In the elbow of a prosthetic arm, this wheel segment is fixed in the forearm and gives a locking tooth its places, from straight to 105 degrees of bend in 15 degree steps. Taking the elbow's 6 mm axle as origin, with the forearm pointing along -x at a right angle of bend and z up, the tooth stands 65 degrees from vertical toward the rear, its middle at 26 mm radius; it is 2.9 mm wide at its tip and widens by 6 degrees a side. The segment sits in a slot 3.9 mm wide in the forearm's printed end, which is rounded to 28 mm radius, and is held there by 4 mm dowels at (-15, 11) and (-4, -15). It must hold 10 N m both ways, clear the axle and not rust; forty a year are wanted.

The tooth presses with 10 N m / 26 mm = 385 N on a flank 3 mm deep. That is about 38 MPa on 3.42 mm plate: easy for stainless steel, but too much for lasting plastic notches. The shape is flat, so it is laser-cut and tumbled, and the two dowel holes are reamed.

Eight notches give 0 to 105 degrees. Both flanks slope only 6 degrees, so the wheel holds either way and doesn't push the tooth out. At the rim 3.5 mm of steel stays between neighbours, about as much as the tooth itself. The rim runs 11 degrees past the middle of each end notch, which backs up the last ones.

The outer radius is 27.5 mm, just inside the forearm's rounded end. The axle passes through a 6.5 mm hole without touching, so the dowels, 28 mm apart, carry all the load. Three 10 mm holes take out weight.

The model, in CadQuery:

```python
"""Sector, drawn flat about the axle: x is the arm's x, y is the arm's z (up), and the plate's thickness runs along z."""

import math
import cadquery as cq

ELBOW_RANGE = (-90, 15)  # 0 to 105 degrees of bend
AXLE_D = 6
LOCK_T = 3.42
SECTOR_R = 27.5
NOTCH_DEPTH = 3
NOTCH_W = 3.4
NOTCH_FLANK = 6
LOCK_STEP = 15
PAWL_ANGLE = 65
SECTOR_END, SECTOR_KNEE, SECTOR_TAIL, SECTOR_HOLES, SECTOR_HOLE_D = 11, (-8, -22), [(-21, -6), (-21, 15)], (-105, 55, 120), 10
SECTOR_PINS = [(-15, 11), (-4, -15)]
PIN_D = 4


def sin(angle):
    return math.sin(math.radians(angle))


def cos(angle):
    return math.cos(math.radians(angle))


def tan(angle):
    return math.tan(math.radians(angle))


def clock(r, angle):
    """A point of the elbow's side view, at an angle from straight up toward the rear."""
    return r * sin(angle), r * cos(angle)


PITCH_R = SECTOR_R - NOTCH_DEPTH / 2


def tooth(grow, top):
    """A notch of the sector, or with less width the pawl's tooth, about its place on the pitch circle."""
    half = [(NOTCH_W / 2 + grow + y * tan(NOTCH_FLANK), y) for y in (-NOTCH_DEPTH / 2, top)]
    return [*((-x, y) for x, y in reversed(half)), *half]


def sector_plate():
    """The lock's wheel about the axle, with a notch for each step of the elbow's range. Both flanks are steep, so it holds both ways."""
    first, last = PAWL_ANGLE - ELBOW_RANGE[1], PAWL_ANGLE - ELBOW_RANGE[0]
    plate = (
        cq.Workplane("XY")
        .moveTo(*clock(SECTOR_R, first - SECTOR_END))
        .threePointArc((SECTOR_R, 0), clock(SECTOR_R, last + SECTOR_END))
        .lineTo(*SECTOR_KNEE)
        .lineTo(*SECTOR_TAIL[0])
        .lineTo(*SECTOR_TAIL[1])
        .close()
        .moveTo(0, 0)
        .circle(AXLE_D / 2 + 0.25)
        .pushPoints([clock(SECTOR_R / 2, a) for a in SECTOR_HOLES])  # lightening holes
        .circle(SECTOR_HOLE_D / 2)
        .pushPoints(SECTOR_PINS)
        .circle(PIN_D / 2)
        .extrude(LOCK_T)
    )
    notch = cq.Workplane("XY").polyline(tooth(0, NOTCH_DEPTH)).close().extrude(LOCK_T).translate((0, PITCH_R, 0))
    for a in range(first, last + 1, LOCK_STEP):
        plate = plate.cut(notch.rotate((0, 0, 0), (0, 0, 1), -a))
    return plate


result = sector_plate()
```
